The last stretch of a lamp's cord cover is a visible, straight piece that hangs free in front of the wall. Measure from its upper end.

There it meets another tube of 12.7 mm outside diameter, face to face, and the two must look like one. A threaded sleeve, M11 x 0.75, reaches 13 mm down into it and carries it. At the lower end a bought soft bushing for half-inch tube is pushed in. Its body is 10.3 mm in diameter and 7 mm long, with barbs of 10.9 mm. A 6 mm cord runs through.

The cover should reach 300 to 330 mm down. A vacuum cleaner may knock its foot sideways with 25 N. It needs the lamp's aged-brass look and is used in dry rooms. Make 3,000 a year.

Plain steel tube of 12.7 x 1.2 mm meets both ends almost as bought. Its 10.3 mm bore is the bushing's body size, and it is also right for tapping M11 x 0.75, so nothing has to be bored first. The fine thread leaves 0.85 mm of wall outside it; a coarse one would cut much deeper.

The tube is sawn and faced to 315 mm and tapped at the top only, to 14.5 mm. That is 1.5 mm more than the sleeve needs, so the two tubes close face to face.

The weakest place is the thread just below the sleeve. A knock of 25 N at the foot gives 25 N x 302 mm / 88 mm³ = 86 MPa there, well under the 235 MPa of S235.

The outer edges have 0.3 mm chamfers, which take off the burr and turn the joint into a fine line. Brass plating follows, with the thread masked.

The part in FreeCAD (millimetres):

```python
"""Lower tube. Its lower end is at z = 0, its tapped upper end at z = 315."""

import FreeCAD as App
import Part
from FreeCAD import Vector

TUBE_THREAD = 11
EDGE = 0.3
TUBE_D, TUBE_L = 12.7, 315
TUBE_WALL = 1.2
TUBE_TAP = 14.5

tube = Part.makeCylinder(TUBE_D / 2, TUBE_L)
rims = [e for e in tube.Edges if isinstance(e.Curve, Part.Circle)]
tube = tube.makeChamfer(EDGE, rims)

bore = Part.makeCylinder(TUBE_D / 2 - TUBE_WALL, TUBE_L)
tap = Part.makeCylinder(TUBE_THREAD / 2, TUBE_TAP, Vector(0, 0, TUBE_L - TUBE_TAP))
tube = tube.cut(bore).cut(tap)

result = tube
Part.show(result)
```
